Inside a handheld splicer, a fan on the rear panel cools a small oven on the deck above. This part must bring the fan's air there and keep it out of the rest of the case.

Datum: x from the case's middle, z up from the panel's lower edge, depth inward from the panel's inner face (mm).
- Fan: 25 square, 10 deep, centred at (-38, 41), blowing inward. Its lead leaves at the middle of its lower edge.
- Two 2.2 mm tapping screws pass through panel and fan at (-28, 31) and (-48, 51) and end 14.8 deep.
- Air goes up into a collar at z = 57: 33 wide about x = 0, from 1.6 to 12.3 deep.
- Flame-retardant. About 0.3 l/s.
- 3,000 a year.

The panel can serve as one wall, so the duct is an open tray that lies on it, moulded in PC-ABS V0 with 1.5 mm walls. It parts at its rim and needs no slides.

It is 16 mm deep. That leaves 4.5 mm behind the fan for the air to turn in, and about 1 mm round the fan's frame. From the fan a 45 degree floor leads up toward the collar. There the top wall is cut away, 32.8 mm wide and 12.3 deep. A 3 mm notch in the lower wall lets the fan's lead out.

Two 5 mm posts reach down to the fan, and the fan's own screws bite into them. Panel, fan and duct are thus clamped together with no further screws. The top edge stays 0.2 mm below the collar so that the panel can go on, and a little air leaks there.

The part in OpenSCAD (millimetres):

```openscad
// Duct. Lies on the rear panel, z inward.

$fn = 96;
eps = 0.01;

DRAFT = 1;
CORE_DRAFT = 3;
WALL_DRAFT = 0.5;
SIDES = [1, -1];
PILOT = 1.8;  // for tapping screws 2.2
REAR = 52.5;
SHEET = 1.21;
SHELL_H = 57;
FAN_X = -38;
FAN_Z = 41;
FAN_T = 10;
FAN_PITCH = 20;
FAN_SCREWS = [for (s = SIDES) [FAN_X + s * FAN_PITCH / 2, FAN_Z - s * FAN_PITCH / 2]];
DUCT_DEPTH = 16;
DUCT_WALL = 1.5;
DUCT_HALF = 15;
DUCT_TOP = SHELL_H - 0.2;
DUCT_ARM = 43;
MOUTH_W = 33;
MOUTH_Y = 39;  // where the duct meets the deck

DUCT_KNEE = [FAN_X + DUCT_HALF - 1.5, FAN_Z - DUCT_HALF];
// x, y, corner radius; counterclockwise
DUCT_OUTLINE = [
    [FAN_X - DUCT_HALF, DUCT_KNEE[1], 2.5],
    [DUCT_KNEE[0], DUCT_KNEE[1], 3],
    [DUCT_KNEE[0] + DUCT_ARM - DUCT_KNEE[1], DUCT_ARM, 3],
    [MOUTH_W / 2 + DUCT_WALL, DUCT_ARM, 2.5],
    [MOUTH_W / 2 + DUCT_WALL, DUCT_TOP],
    [FAN_X - DUCT_HALF, DUCT_TOP, 2.5]
];
DUCT_NOTCHES = [  // for the air, and for the fan's lead
    [[0, DUCT_TOP], [MOUTH_W - 0.2, 6], REAR - SHEET - MOUTH_Y],
    [[FAN_X, DUCT_KNEE[1]], [3, 5], 2]
];

function heading(a, b) = atan2(b[1] - a[1], b[0] - a[0]);

// the outline moved inward, its sharp corner rounded by r
function sketch(inset, r = 0) =
    let (count = len(DUCT_OUTLINE))
    [for (i = [0 : count - 1])
        let (
            p = DUCT_OUTLINE[i],
            a = heading(DUCT_OUTLINE[(i + count - 1) % count], p),
            b = heading(p, DUCT_OUTLINE[(i + 1) % count]),
            turn = (b - a + 540) % 360 - 180,
            mid = a + turn / 2,
            steps = round($fn * abs(turn) / 360),
            sharp = is_undef(p[2]),
            reach = sharp ? inset + r : sign(turn) * p[2],
            centre = [p[0], p[1]] + reach / cos(turn / 2) * [-sin(mid), cos(mid)],
            angles = sharp && r == 0 ? [mid] : [for (k = [0 : steps]) a + turn * k / steps]
        )
        for (t = angles) centre + (reach - inset) * [sin(t), -cos(t)]
    ];

// drafted block on the outline, with a rounded top;
// upright = true rounds the sharp upright corner too
module block(height, fillet, inset = 0, bottom = 0, upright = false) {
    steps = round($fn / 6);
    tip = 0.05;  // least radius of the upright corner, at the roof
    zc = height - fillet;
    c = inset + zc * tan(WALL_DRAFT) + fillet / cos(WALL_DRAFT);
    // inset, z, radius of the sharp corner
    levels = [
        [inset + bottom * tan(WALL_DRAFT), bottom, upright ? fillet : 0],
        for (k = [0 : steps])
            let (t = WALL_DRAFT + (90 - WALL_DRAFT) * k / steps)
            [c - fillet * cos(t), zc + fillet * sin(t), upright ? max(fillet * cos(t), tip) : 0]
    ];
    n = len(sketch(levels[0][0], levels[0][2]));
    top = (len(levels) - 1) * n;

    polyhedron(
        points = [for (l = levels) for (p = sketch(l[0], l[2])) [p[0], p[1], l[1]]],
        faces = [
            [for (i = [0 : n - 1]) i],
            [for (i = [0 : n - 1]) top + n - 1 - i],
            for (j = [0 : len(levels) - 2]) for (i = [0 : n - 1])
                let (
                    k = (i + 1) % n,
                    low = j * n,
                    high = low + n
                )
                each [
                    [low + i, high + i, high + k],
                    [low + i, high + k, low + k]
                ]
        ],
        convexity = 4
    );
}

module notch(size, depth) {
    h = depth + eps;
    translate([0, 0, -eps])
        linear_extrude(height = h, scale = [for (s = size) 1 - 2 * h * tan(CORE_DRAFT) / s])
            square(size, center = true);
}

post_h = DUCT_DEPTH - 1 - FAN_T;

module duct() {
    difference() {
        union() {
            difference() {
                block(DUCT_DEPTH, 1.5 * DUCT_WALL);

                // the hollow, rounded at its roof and at its one sharp upright corner
                block(DUCT_DEPTH - DUCT_WALL, DUCT_WALL / 2, inset = DUCT_WALL, bottom = -eps, upright = true);

                for (n = DUCT_NOTCHES)
                    translate(n[0]) notch(n[1], n[2]);
            }
            for (at = FAN_SCREWS)
                translate([at[0], at[1], FAN_T])
                    cylinder(h = post_h, r1 = 5 / 2 - post_h * tan(DRAFT), r2 = 5 / 2);
        }
        for (at = FAN_SCREWS)
            translate([at[0], at[1], FAN_T - eps])
                cylinder(h = DUCT_DEPTH - FAN_T + 2 * eps, d = PILOT);
    }
}

duct();
```
